A servo steers the nose wheel of a small aircraft by a pushrod. Your part turns the rod's push into rotation of the wheel's strut.

The strut is a round bar, 11.1 mm across, turning in two bearing lugs with 10.4 mm between them. Take the lower lug's face as zero height. The strut has an M3 cross thread at 6.7 mm, for a screw 12 mm long. The pushrod's ball link is 5 mm wide and takes an M2 screw. It seats at a height of 3.2 mm, 22 mm from the strut's axis and at right angles to the cross thread. Between the lugs there is 14 mm of room from the axis on the side where the cross screw's head goes. Beyond it, a 7 mm hole in line with the cross thread, with the wheel straight ahead, lets the screw and its key through.

The arm swings 25° each way. Peak torque is 1.7 N m, which is 77 N at the ball. It must come off with a hex key when the leg is changed. Sixty a year.

The arm needs a thick hub for the strut and a thin lever for the ball link, so I mill both from one piece of aluminium 6061-T6.

The hub is 18 mm across and 10 mm high, which leaves 0.4 mm of play in all between the lugs. Its bore is 11.2 mm, an easy slide on the strut. A cross screw drives it: at the strut's surface 1.7 N m becomes 306 N, or about 68 MPa of shear in an M3 core. The screw's head seats on a flat milled 8.4 mm from the axis, so it doesn't bear on a round side. That leaves 2.8 mm of hub wall under it.

The lever is 3.04 mm thick and lies at the hub's lower end, which puts its upper face at the link's seat. It tapers from the hub's full width to an end radius of 3.5 mm round the M2 thread, as the bending fades toward the ball.

CAD program (FreeCAD, mm):

```python
"""Steering arm. A cross screw, seated on the hub's flat, goes through it into the strut.

z = 0 is the hub's underside, 0.2 mm above the lower lug's face.
"""

import math
import FreeCAD as App
import Part
from FreeCAD import Vector

HORN_R = 22
ARM_Y = 2.5
HORN_T = 3.04
STRUT_D = 11.1
STEER_HUB, STEER_HUB_FLAT, STEER_SCREW_Y, STEER_END_R, STEER_FIT = (18, 10), 8.4, 9, 3.5, STRUT_D + 0.1
sin = lambda degrees: math.sin(math.radians(degrees))
cos = lambda degrees: math.cos(math.radians(degrees))


def post(d, z0, z1, x=0, y=0):
    """A cylinder parallel to the z axis."""
    return Part.makeCylinder(d / 2, abs(z1 - z0), Vector(x, y, min(z0, z1)))


hub, end = STEER_HUB[0] / 2, STEER_END_R
body = post(2 * hub, 0, STEER_HUB[1])

slope = math.degrees(math.asin((hub - end) / HORN_R))
root = Vector(hub * cos(slope), hub * sin(slope), 0)
tip = Vector(end * cos(slope), HORN_R + end * sin(slope), 0)
left_root, left_tip = Vector(-root.x, root.y, 0), Vector(-tip.x, tip.y, 0)
outline = Part.Wire([
    Part.LineSegment(left_tip, left_root).toShape(),
    Part.LineSegment(left_root, root).toShape(),
    Part.LineSegment(root, tip).toShape(),
    Part.Arc(tip, Vector(0, HORN_R + end, 0), left_tip).toShape(),
])
arm = Part.Face(outline).extrude(Vector(0, 0, HORN_T))
body = body.fuse(arm).removeSplitter()

flat = Part.makeBox(hub + 1 - STEER_HUB_FLAT, 2 * hub, STEER_HUB[1] + 2, Vector(STEER_HUB_FLAT, -hub, -1))
body = body.cut(flat)
body = body.cut(post(STEER_FIT, -1, STEER_HUB[1] + 1))
body = body.cut(post(2, -1, HORN_T + 1, y=HORN_R))  # M2
screw = Part.makeCylinder(3.1 / 2, hub, Vector(0, 0, STEER_SCREW_Y - ARM_Y), Vector(1, 0, 0))
body = body.cut(screw)

result = body.removeSplitter()
Part.show(result)
```
